- Left-hand journal of a toy gearbox's output shaft, fitted by hand. In other models of the kit it also drives a plugged-in axle.
- z = 0 is the shaft's shoulder, 1.8 mm in diameter; z points outward.
- The shaft is a steel hexagon, 1.5 mm across flats, up to z = 7.25.
- An idling gear with a 4.4 mm hub runs at z = −0.05 and needs a thrust face.
- Bearing: a 5.5 mm hole in the body's side plate, from z = 6.45 to 9.05. The stub must not pass outward through it.
- Plug-in axle tip: slit hexagon, 2.6 mm across flats, 5.6 mm long with its nose, whose sprung barbs are 3 mm across.
- Torque up to 10 N mm at 89 rpm, dry.
- 200,000 a year.

One moulded ABS piece does four jobs: grip, thrust face, journal and socket.

The inner 6 mm of the bore is a hexagon of 1.48 mm, which grips the steel. Pushing it on takes about 0.2 × 19 MPa × 31 mm² = 120 N, hard for a hand and still to be tested. The stub is pushed on up to the shaft's shoulder, so its 4.4 mm end face sits where the idling gear needs it. A 7.2 mm flange stops 0.05 mm short of the side plate and keeps the stub in.

The journal is 5.4 mm at the flange and narrows slightly outward for draft, in a 5.5 mm hole. It ends at z = 13.05. That length comes from the socket: the steel shaft reaches to 7.25, which leaves 5.8 mm for the 5.6 mm axle tip. The socket is 2.7 mm across flats at its mouth, with a wider round recess 1.2 mm deep. It is cored from the outer end. Its flats squeeze the tip's sprung barbs, which hold the axle by friction. Parting and gate are at the flange, clear of the bearing surface.

The model, in CadQuery:

```python
"""Output stub. The left-hand journal. It is pressed on up to the shaft's shoulder, and its inner end is the thrust face of the idling gear, which is red."""

import math

import cadquery as cq

HUB_TIGHT = 0.02  # interference of the steel hexagon in the ABS bore, across flats
WALL = 1.2
DEEP_DRAFT = 0.55  # on deep ribs and long bores
HALF = 18.5  # from the body's middle to the side plate's outer face
TIP_FLATS = 2.6
STUB_D = 5.4
STUB_END = 22.5
SEAT_H = 2.6
THRUST = 0.05  # end play, once between idling gear and stub, and once between flange and side plate
STEEL_FLATS = 1.5
RED_Y = -9.4


def hexagon(flats, z=0):
    return cq.Workplane("XY", origin=(0, 0, z)).polygon(6, flats / math.cos(math.pi / 6))


STUB_Y = RED_Y - THRUST


def output_socket(end, depth):
    """The room in a stub's outer end, which takes the hexagonal tip of an axle in other builds."""
    room = hexagon(TIP_FLATS + 0.1, end).extrude(-depth, taper=DEEP_DRAFT)
    return room.union(cq.Workplane("XY", origin=(0, 0, end)).circle(1.75).extrude(-1.2))


OUTPUT_GRIP = 6  # length of the stub's grip on the shaft; from there on the bore is cored wider, from the outer end
STUB_SHOULDER = STUB_Y + HALF - SEAT_H - THRUST

end = STUB_Y + STUB_END
stub = (
    cq.Workplane("XZ")
    .polyline([
        (0, 0), (2.2, 0), (2.3, STUB_SHOULDER - WALL), (3.6, STUB_SHOULDER - WALL), (3.6, STUB_SHOULDER), (STUB_D / 2, STUB_SHOULDER),
        (STUB_D / 2 - 0.07, end - 0.2), (STUB_D / 2 - 0.27, end), (0, end),
    ])
    .close()
    .revolve(360, (0, 0, 0), (0, 1, 0))
    .cut(hexagon(STEEL_FLATS - HUB_TIGHT).extrude(OUTPUT_GRIP))
    .cut(output_socket(end, end - OUTPUT_GRIP))
)

result = stub
```
